This bobbin carries the winding of one coil in an open teaching motor. The coil has to lift out for replacement.

Datum: the coil's axis and the seat face that the bobbin stands on.
- Core: steel, 8 mm across, glued in.
- Cap: inner face 17 mm above the seat. An O-ring of 1.5 mm cord lies between cap and bobbin and should be squeezed by 20%.
- Four posts, 4 mm across flats, on a 27 mm square round the coil.
- Two bearing plates, 33 mm apart with the coil's axis midway, rise 3 mm above the seat face.
- Seat: a 4 mm hole, 10 mm from the axis, is free to stop the coil turning.
- Winding: 1,300 turns of 0.265 mm enamelled wire, machine wound, about 26 ohms. Both wire ends need an anchor.
- Heat: up to about 2 W, a third of the motor's 6 W.
- 3,000 a year; a moulding tool is allowed.

Squeezing the O-ring by 20% leaves 1.2 mm for it, so the bobbin is 17 - 1.2 = 15.8 mm long. The posts leave a circle of about 33.5 mm and the bearing plates 33 mm between them, and the flanges take 32.

I mould it in PA6 along its axis, with two slides forming the winding space. The flanges are 1 mm at the rim and 1.1 at the root, which gives the slides their draft. The bore is 8.1 mm at its middle and opens towards both ends. With an 11 mm barrel, the wall there is 1.45 mm.

Wound to 30 mm, the space is 13.6 x 9.5 = 129 mm². The copper takes 72 mm², or 56%, which a winding machine can lay without care for each turn.

A 1.5 mm hole, 9 mm from the axis, and a notch in the rim anchor the wire's ends; both go through both flanges. A tapered peg, 3.6 mm at its root and 1.2 long, drops into the seat's hole.

The part in CadQuery (millimetres):

```python
"""Bobbin."""

import math

import cadquery as cq

post_l = 17
o_ring_gap = 1.2
bobbin_l = post_l - o_ring_gap
flange_d = 32
flange_t = 1
barrel_d, bobbin_draft = 11, 0.1
peg_d, peg_l, peg_r = 3.6, 1.2, 10  # it keeps the coil from turning and tearing its tails
lead_hole_d, lead_hole_r, notch_w, notch_r, lead_angle = 1.5, 9, 1.2, 12, 60
core_d = 8
core_play = 0.1

bore, barrel, rim, root = (core_d + core_play) / 2, barrel_d / 2, flange_d / 2, flange_t + bobbin_draft
bobbin = (
    cq.Workplane("XZ")
    .polyline([
        (bore + bobbin_draft, 0), (rim, 0), (rim, flange_t), (barrel, root), (barrel, bobbin_l - root),
        (rim, bobbin_l - flange_t), (rim, bobbin_l), (bore + bobbin_draft, bobbin_l), (bore, bobbin_l / 2),
    ])
    .close()
    .revolve(360, (0, 0, 0), (0, 1, 0))
)

# a hole and a notch anchor the wire for winding
anchors = (
    cq.Workplane("XY")
    .moveTo(0, lead_hole_r).circle(lead_hole_d / 2)
    .moveTo(0, -rim).slot2D(2 * (rim - notch_r), notch_w, 90)
    .extrude(bobbin_l)
)

peg_angle = math.radians(180 - lead_angle)
peg = cq.Solid.makeCone(
    peg_d / 2, peg_d / 2 - bobbin_draft, peg_l,
    pnt=cq.Vector(peg_r * math.cos(peg_angle), peg_r * math.sin(peg_angle), 0),
    dir=cq.Vector(0, 0, -1),
)

result = bobbin.cut(anchors).union(cq.Workplane(obj=peg))
```
